Halfway along a 3 m stand for sheet packs, the top rail needs a prop at front and back. Taking the floor as datum, the prop stands on a lower rail whose top is at 145.5 mm, and meets the underside of the top rail at 690 mm. Both rails are 75 mm square tube. A further rail of the same size butts against its side, centred at 392 mm.

A pack of 3000 kg rests on the stand. The middle support of one rail gets about 9 kN of it, or 15 kN if the truck sets the pack down unevenly. All joints are welded. We need 80 a year, painted, for indoor use.

The length follows from the rails: 690 - 145.5 = 544.5 mm, sawn square at both ends. What remains to choose is the section.

I take 75 x 75 x 4.5 mm hollow section in S235. Load hardly matters: 15 kN over about 1240 mm² is 12 MPa, and a leg this short won't buckle. The joints decide. At 75 mm the leg's walls stand directly over and under the side walls of both rails, so the force passes from wall to wall and doesn't dent a flat face. The rail that butts against its side also finds a face of its own width.

It has no holes and no end plates, since the rails close both ends. A saw cut is all it needs before welding and paint.

The model, in build123d:

```python
"""Mid leg. Its lower end lies on z = 0, which is the lower rail's top, 145.5 above the floor."""

from build123d import *

CORNER = 1.5  # outside corner radius of hollow sections, in walls
STAND_TUBE = (75, 75, 4.5)
STAND_TOP = 765
STAND_HALF = STAND_TUBE[0] / 2
TOP_RAIL_Z = STAND_TOP - STAND_HALF
LOW_RAIL_Z = 108
WAY = {"X": (1, 0, 0), "Y": (0, 1, 0), "Z": (0, 0, 1)}


def across(axis, level=0):
    """The sketch plane square to an axis. Its coordinates are (y, z), (x, z) or (x, y)."""
    return {"X": Plane.YZ.offset(level), "Y": Plane.XZ.offset(-level), "Z": Plane.XY.offset(level)}[axis]


def tube(size, length, axis, start=0):
    """A length of hollow section along an axis."""
    width, height, wall = size
    with BuildSketch(across(axis, start)) as section:
        RectangleRounded(width, height, CORNER * wall)
        RectangleRounded(width - 2 * wall, height - 2 * wall, (CORNER - 1) * wall, mode=Mode.SUBTRACT)
    extrude(section.sketch, length, dir=WAY[axis])


length = TOP_RAIL_Z - LOW_RAIL_Z - 2 * STAND_HALF
axis = "Z"

with BuildPart() as member:
    tube(STAND_TUBE, length, axis)

result = member.part
```
